Through a hatch in the back of the elbow lever we reach a robot's cable harness. What closes it must also carry the harness's last clamp, on the inside, so that cover and clamp come out together. From the hatch's centre, x up the lever: the opening is 152 × 80 mm, on a flat pad of 200 × 124 mm with six M6 threads at x = −88, 0 and 88, y = ±51. The clamp is a bought block, 30 mm along x, 71 across and 61 high, held by two M6 bolts 52 mm apart across the lever, centred on the hatch. The harness pulls and twists at it whenever the elbow moves. Expect oil mist and dust. Quantity 200 yearly.

The clamp's pull goes into this cover, so it needs screws near the clamp as well as at the corners. The pad's middle pair at x = 0 lies in line with the clamp's bolts, 25 mm outside them, and takes most of the load.

That short span lets a plain sheet do the job: 2.28 mm DC01, laser-cut, tumbled and painted, without bends. It measures 196 × 120 mm, which keeps it 2 mm inside the pad's edges and laps the hatch by 20 mm or more.

All eight holes are 6.6 mm, for M6. Two of them, at y = ±26, take the clamp's bolts, which run through cover and clamp into nuts on the far side. The 71 mm clamp then passes the 80 mm hatch with 4.5 mm to spare at each end, so the cover can be drawn straight off with the harness still gripped.

The model, in build123d:

```python
"""Lever cover."""

from collections import namedtuple
from functools import cache
from build123d import *

SHEET = 2.28
CLEARANCE = {3: 3.4, 4: 4.5, 5: 5.5, 6: 6.6, 8: 9, 10: 11, 12: 13.5, 16: 17.5, 20: 22}
X = Vector(1, 0, 0)
SIDE = Plane.XZ  # side outlines are (x, z); the normal points to -y
Panel = namedtuple("Panel", "outline holes windows flanges", defaults=((), (), ()))


def box_outline(x0, x1, y0, y1, *radius):
    return [(x0, y0, *radius), (x1, y0, *radius), (x1, y1, *radius), (x0, y1, *radius)]


def outline(points):
    """A closed sketch through points; a third number rounds that corner."""
    anticlockwise = sum(a[0] * b[1] - a[1] * b[0] for a, b in zip(points, [*points[1:], points[0]])) > 0
    with BuildSketch() as sketch:
        Polygon(*[point[:2] for point in points[::1 if anticlockwise else -1]], align=None)
        for x, y, *radius in points:
            if radius:
                fillet(sketch.vertices().sort_by_distance((x, y, 0))[0], radius[0])
    return sketch.sketch


def disc(radius, x=0, y=0):
    with BuildSketch() as sketch:
        with Locations((x, y)):
            Circle(radius)
    return sketch.sketch


def prism(sketch, plane, low, high, mode=Mode.ADD):
    """Extrudes a sketch between two heights over a plane."""
    extrude(plane.offset(low) * sketch, high - low, dir=plane.z_dir, mode=mode)


def bend_hinge(flange, thickness):
    """Height of a bend's axis over the panel's underside; the inside radius is one thickness."""
    return 2 * thickness if flange.angle > 0 else -thickness


def panels(panel, thickness, place=Location()):
    """Each panel of a sheet piece with its place, as folded."""
    yield panel, place
    for flange in panel.flanges:
        hinge = bend_hinge(flange, thickness)
        edge = place * Pos(*flange.at) * Rot(0, 0, flange.heading - 90)
        yield from panels(flange.panel, thickness, edge * Pos(0, 0, hinge) * Rot(flange.angle, 0, 0) * Pos(0, 0, -hinge))


def folded(panel, thickness=SHEET):
    """A sheet piece: its panels, and the bends between them."""
    with BuildPart() as sheet:
        for flat, place in panels(panel, thickness):
            with BuildSketch() as blank:
                add(outline(flat.outline))
                for window in flat.windows:
                    add(outline(window), mode=Mode.SUBTRACT)
                for x, y, d, _ in flat.holes:
                    add(disc(d / 2, x, y), mode=Mode.SUBTRACT)
            prism(blank.sketch, Plane(place), 0, thickness)
            for flange in flat.flanges:
                edge = place * Pos(*flange.at) * Rot(0, 0, flange.heading - 90)
                section = edge * (SIDE * outline(box_outline(-flange.width / 2, flange.width / 2, 0, thickness)))
                axis = Axis((0, 0, bend_hinge(flange, thickness)), X if flange.angle > 0 else -X).located(edge)
                revolve(section, axis, abs(flange.angle))
    return sheet.part


Clamp = namedtuple("Clamp", "size bore height length pitch")  # the harness fills the bore
ARM_CLAMP = Clamp(5, 33.7, 61, 71, 52)
LEVER_COVER_SCREWS = [(x, y) for x in (-88, 0, 88) for y in (-51, 51)]
LEVER_COVER = Panel(box_outline(-98, 98, -60, 60, 5), [*((*p, CLEARANCE[6], "lever") for p in LEVER_COVER_SCREWS), *((0, way * ARM_CLAMP.pitch / 2, CLEARANCE[6], "clamp") for way in (1, -1))])


@cache
def make_lever_cover():
    return folded(LEVER_COVER)


result = make_lever_cover()
```
